A flat motor has to hang under the casting of a bench stirrer, its shaft upward on the stirring axis. The casting offers four M3 bosses at (±63, ±16) mm from that axis; their lower faces are the height datum. The motor has a 20 mm spigot, 2 mm high, and four M4 holes on a 44 mm circle, at 45°. A 74 mm steel disc turns with its underside 9 mm above datum, and its set screw is tightened from the +x end, 5 mm above datum. Side walls stand at x = ±73. A 4 mm cable runs front to back below, at x = -42, and must be held there. Motor and rotor weigh 0.36 kg and turn at up to 1,500 rpm with 57 mN m. Yearly need: 4,000.

The span between screws is 126 mm, and what hangs there spins at 25 Hz, so stiffness matters more than strength. A flat 2 mm strip, 60 mm wide, has a second moment of 40 mm⁴. Folding up both long edges to 9.5 mm overall raises it to about 720 mm⁴, away from the holes, for two bends.

The flanges end 7.5 mm above the boss faces, which leaves 1.5 mm under the turning disc. They run along x only, so the ends stay open for the set screw's key.

5052-H32 folds without cracking at an inside radius of one thickness, 2 mm. The blank is laser-cut with all its holes: 20.4 mm for the spigot, 4.5 mm for M4 and 3.4 mm for M3. Two more 3.4 mm holes, 5.4 mm apart on either side of x = -42, take a cable tie. At 136 mm long, it keeps 5 mm from hole centre to end.

CAD program (FreeCAD, mm):

```python
"""Motor bracket; z = 0 is its underside, 2 mm below the boss faces."""

import math

import FreeCAD as App
import Part
from FreeCAD import Vector

BRACKET_HOLES = [(x, y) for x in (-63, 63) for y in (-16, 16)]  # about the rotor's axis
M3_CLEAR = 3.4
M4_CLEAR = 4.5
CABLE_D = 4
TIE_AT = (-42, -17)
TIE_T = 1
TIE_SPAN = CABLE_D + TIE_T + 0.4
TIE_HOLES = [(TIE_AT[0] + side * TIE_SPAN / 2, TIE_AT[1]) for side in (-1, 1)]
MOTOR_PCD = 44
MOTOR_SCREWS = [(MOTOR_PCD / 2 * math.cos(math.radians(a)), MOTOR_PCD / 2 * math.sin(math.radians(a))) for a in (45, 135, 225, 315)]
BRACKET_L, BRACKET_W, BRACKET_T, FLANGE_H, BEND_R, BRACKET_CORNER, SPIGOT_HOLE = 136, 60, 2, 9.5, 2, 2, 20.4


def bent_block(inset):
    """A block with its two long bottom edges rounded, inset from the bracket's outside."""
    block = Part.makeBox(BRACKET_L, BRACKET_W - 2 * inset, FLANGE_H - inset, Vector(-BRACKET_L / 2, -BRACKET_W / 2 + inset, inset))
    bends = [e for e in block.Edges if e.Length > BRACKET_W + 1 and abs(e.CenterOfMass.z - inset) < 0.01]
    return block.makeFillet(BEND_R + BRACKET_T - inset, bends)


def hole(x, y, d):
    return Part.makeCylinder(d / 2, FLANGE_H + 2, Vector(x, y, -1))


bracket = bent_block(0).cut(bent_block(BRACKET_T))

# the flanges' top corners
corners = [e for e in bracket.Edges if abs(e.CenterOfMass.z - FLANGE_H) < 0.01 and abs(abs(e.CenterOfMass.x) - BRACKET_L / 2) < 0.01]
bracket = bracket.makeFillet(BRACKET_CORNER, corners)

holes = [hole(0, 0, SPIGOT_HOLE)]
holes += [hole(x, y, M4_CLEAR) for x, y in MOTOR_SCREWS]
holes += [hole(x, y, M3_CLEAR) for x, y in BRACKET_HOLES + TIE_HOLES]
bracket = bracket.cut(holes)

result = bracket
Part.show(result)
```
